Background: the rear of a stepper motor ends in an open bracket with an angle sensor in its mouth. A cover must keep fingers and tools off the sensor. Heights are from the bracket's rear face, positions from the shaft's axis.

- Bracket outline: 59.3 mm square, with corners hollowed to R5.3 round (±25, ±25), where a key must pass.
- Bracket mouth: 52 mm, with four bosses 6.5 wide on the diagonals and, at the top, a bay 16.5 wide that runs out to 28.6 from the axis.
- Threads: M2.5, 6 deep, at (17, 26.5) and every quarter turn. Screw heads are 5 across and 2.1 high.
- M3 heads, 5.6 across, end 0.1 below the face at (-17, 26.5) and every quarter turn.
- Inside: windings 2.5 high out to radius 20.7, M2 heads 1.6 high out to radius 24, turning shaft end 1 high.
- Cover and screws together: 7 mm at most.
- 30,000 a year, with no machining if possible.

A380, die-cast to size, needs only tumbling and paint. The cover follows the bracket's outline, hollows included, and is 5 mm high with 2 degrees of draft.

Inside, a round room of 49 mm is 3.3 deep, 0.8 more than the windings, and leaves a 1.7 mm wall. It also clears the M2 heads at its rim.

Four lips, each 40 degrees long and 0.8 deep, drop into the bracket's mouth between the bosses and centre the cover with 0.2 of play. The bay at the top is shut by the cover's rim, which reaches 29.6 from the axis, and the lip there, 17.6 across, spans it and still bears on the mouth at both ends. The bay comes only once, but the cover repeats each quarter turn and any lip will span it, so it can't be put on wrongly.

The M2.5 holes are cored, 3.2 mm at the mouth and tapering toward the head, so no drill is needed. Their heads sit in notches open to the side, on 3 mm of metal, and stand 0.1 mm proud of the cover: 5.1 in all. Notches 2.3 high lie over the M3 heads.

CAD program (CadQuery, mm):

```python
"""End cover."""

import math
import cadquery as cq

FRAME = 60
HALF = FRAME / 2
LAND = 14.5  # half the flat of a side; a slight facet runs on to each lobe
FACET_DROP = 0.8
LOBE_R = 1.5
RELIEF_R = 5  # hollow corners, round the heads of the mounting screws
SCREW_ACROSS, SCREW_OUT = 17, 26.5  # tie screws and cover screws alternate round the eight lobes
STOCK = 0.4  # machining stock on the bracket's front face, where its draft starts; the cover has none
DRAFT, CORE_DRAFT = 1, 3  # degrees on the bracket's outside walls and cores; the cover's walls, room and notches have twice that
MOUNT_SQUARE = 50
REAR_L = 19.5
END_L = 5
LEAD_IN = 0.3
TIE_ROOM = 3.4
TIE_NOTCH_H = 2.3
END_SEAT, END_ROOM, END_HOLE = 3, 3, 3.2
END_WALL, END_ROOM_D = 1.7, 49
LIP_H, LIP_ARC, LIP_PLAY = 0.8, 40, 0.2
SENSOR_ROOM_D = 52


def tan(angle):
    return math.tan(math.radians(angle))


def polar(radius, angle):
    """The point so many degrees clockwise from straight up."""
    return radius * math.sin(math.radians(angle)), radius * math.cos(math.radians(angle))


def turned(corners, angle):
    """Corners turned clockwise about the origin."""
    s, c = polar(1, angle)
    return [(x * c + y * s, y * c - x * s, *rest) for x, y, *rest in corners]


def around(corners, count):
    return [p for k in range(count) for p in turned(corners, k * 360 / count)]


def inset(corners, depth):
    """A clockwise outline with each side moved inward."""
    moved = []
    for before, (x, y, radius), after in zip([corners[-1], *corners], corners, [*corners[1:], corners[0]]):
        a = cq.Vector(x - before[0], y - before[1]).normalized()
        b = cq.Vector(after[0] - x, after[1] - y).normalized()
        reach = depth / (1 + a.dot(b))
        shrunk = max(radius + math.copysign(depth, a.cross(b).z), 0) if radius else 0
        moved.append((x + (a.y + b.y) * reach, y - (a.x + b.x) * reach, shrunk))
    return moved


def outline(corners, z=0):
    """The closed wire of a clockwise outline, with its corners rounded, at height z."""
    corners = corners[::-1]
    wire = cq.Workplane("XY", origin=(0, 0, z))
    for i, (x, y, radius) in enumerate(corners):
        before, after = corners[i - 1], corners[(i + 1) % len(corners)]
        corner = cq.Vector(x, y)
        a = (corner - cq.Vector(*before[:2])).normalized()
        b = (cq.Vector(*after[:2]) - corner).normalized()
        half_turn = a.getAngle(b) / 2
        reach = radius * math.tan(half_turn)
        start, end = corner - a * reach, corner + b * reach
        wire = wire.lineTo(start.x, start.y) if i else wire.moveTo(start.x, start.y)
        if radius:
            middle = corner + (b - a).normalized() * (radius / math.cos(half_turn) - radius)
            wire = wire.threePointArc((middle.x, middle.y), (end.x, end.y))
    return wire.close()


def oblong(left, right, low, high, radius):
    return [(left, high, radius), (right, high, radius), (right, low, radius), (left, low, radius)]


def lobe_notch(room, side):
    """Room for a screw head in the lobe left (-1) or right (1) of the top face, open to the outside."""
    notch = oblong(SCREW_ACROSS - room, HALF + 2, SCREW_OUT - room, HALF + 2, 0)
    notch[3] = (*notch[3][:2], room)
    return notch if side > 0 else [(-x, y, r) for x, y, r in reversed(notch)]


LOBE = MOUNT_SQUARE / 2 - RELIEF_R
BODY = around([(LAND, HALF, 3), (LOBE, HALF - FACET_DROP, LOBE_R), (LOBE, LOBE, RELIEF_R), (HALF - FACET_DROP, LOBE, LOBE_R), (HALF, LAND, 3)], 4)
END_SPOTS = around([(SCREW_ACROSS, SCREW_OUT)], 4)


def prism(corners, start, end, angle):
    """A drafted prism, of that outline at z = start and narrowing toward z = end."""
    return outline(corners, start).extrude(end - start, taper=angle)


def make_end_cover():
    lip_out = SENSOR_ROOM_D / 2 - LIP_PLAY
    cover = prism(inset(BODY, (REAR_L + STOCK) * tan(DRAFT)), 0, END_L, 2 * DRAFT)
    cover = cover.faces(">Z").edges().fillet(0.4)
    room = (
        cq.Workplane("XY")
        .circle(END_ROOM_D / 2)
        .extrude(END_L - END_WALL, taper=2 * CORE_DRAFT)
        .faces(">Z")
        .edges()
        .fillet(0.5)
    )
    cover = cover.cut(room)

    # the holes for its own screws, and the notches over the tie screws' heads
    end_notch = prism(lobe_notch(END_ROOM, 1), END_L, END_SEAT, 2 * CORE_DRAFT)
    tie_notch = prism(lobe_notch(TIE_ROOM + 0.6, -1), 0, TIE_NOTCH_H, 2 * CORE_DRAFT)
    for k in range(4):
        cover = cover.cut(end_notch.rotate((0, 0, 0), (0, 0, 1), k * 90))
        cover = cover.cut(tie_notch.rotate((0, 0, 0), (0, 0, 1), k * 90))
    holes = cq.Workplane("XY").pushPoints(END_SPOTS).circle(END_HOLE / 2).extrude(END_SEAT, taper=2.4)
    cover = cover.cut(holes)

    # four lips centre it in the rear bracket; it fits at every quarter turn
    lip = (
        cq.Workplane("XZ")
        .polyline([(END_ROOM_D / 2, 0), (END_ROOM_D / 2 + 0.1, -LIP_H), (lip_out - LEAD_IN, -LIP_H), (lip_out, 0)])
        .close()
        .revolve(LIP_ARC, (0, 0, 0), (0, 1, 0))
    )
    for k in range(4):
        cover = cover.union(lip.rotate((0, 0, 0), (0, 0, 1), k * 90 - LIP_ARC / 2))
    return cover


result = make_end_cover()
```
